Upright of the middle stage in a three-stage lift mast, one on each side. x is measured from the centre plane, y aft from the rail's front, z from the floor, mast lowered.

Needs:
- guide the inner stage's rollers, 69.5 diameter and 20 wide, at x 227 to 247, y 45, with about 0.5 play; they stand 500 apart and travel from z 120 to 920;
- carry its own two rollers on the outside, on welded stubs with 8.95 spigots at y 75, z 150 and 650;
- take a cross tie behind, by M8 screws at x 241, z 75 and 105;
- end level with a welded top plate at z 2,100, and stay above z 55;
- fit between the inner rail (x 220) and the outer one (x 270).

Each inner roller presses with 6 kN, in opposite directions. 240 a year; left and right should be one article.

Rollers that need a track with two faces and a back call for a channel. I take S355 mast channel, 90 x 40 x 10: its flanges stand 70 apart, which gives the 69.5 roller its 0.5 play, and its 40 mm depth leaves 5 to each neighbour. It is sawn to 2,040, from z 60 to 2,100.

The roller couple is 6 kN x 0.5 m = 3 kN m at most. The section modulus is about 34,900 mm³, so the rail as a whole bends with about 86 MPa against a yield of 355.

The stubs sit 30 behind the web's middle. I ream 9 mm holes at both plus and minus 30, and drill the M8 holes in both flanges. The rail then serves either side, at the price of four small holes that stay empty. The spigots place the stubs for welding without a jig.

CAD program (CadQuery, mm):

```python
"""Middle rail, in its own axes: x runs along the web from its middle (the brief's y 45),
y from the web's outside (the brief's x 265) toward the mast's centre plane, and z from the floor."""

import cadquery as cq

SIDES = (-1, 1)
RAIL_D, RAIL_W, RAIL_T, RAIL_Z, MAST_TOP = 90, 40, 10, 60, 2100
OUTER_Y = 30
LOW_TIE_SCREW_Z = (75, 105)
MIDDLE_GUIDE_Z = (150, 650)
STUB_HOLE = 9


def channel(bottom, top):
    """A rail: the web's outside on y = 0, the flanges toward +y."""
    d, t = RAIL_D / 2, RAIL_T
    return (
        cq.Workplane("XY", origin=(0, 0, bottom))
        .polyline([(d, 0), (d, RAIL_W), (d - t, RAIL_W), (d - t, t),
                   (t - d, t), (t - d, RAIL_W), (-d, RAIL_W), (-d, 0)])
        .close()
        .extrude(top - bottom)
    )


FLANGE_HOLE_X = 24

guide_holes = (
    cq.Workplane("XZ")
    .pushPoints([(t * OUTER_Y, z) for t in SIDES for z in MIDDLE_GUIDE_Z])
    .circle(STUB_HOLE / 2)
    .extrude(-RAIL_T)
)
tie_holes = (
    cq.Workplane("YZ")
    .pushPoints([(FLANGE_HOLE_X, z) for z in LOW_TIE_SCREW_Z])
    .circle(8 / 2)
    .extrude(RAIL_D, both=True)
)

rail = channel(RAIL_Z, MAST_TOP).cut(guide_holes).cut(tie_holes)

result = rail
```
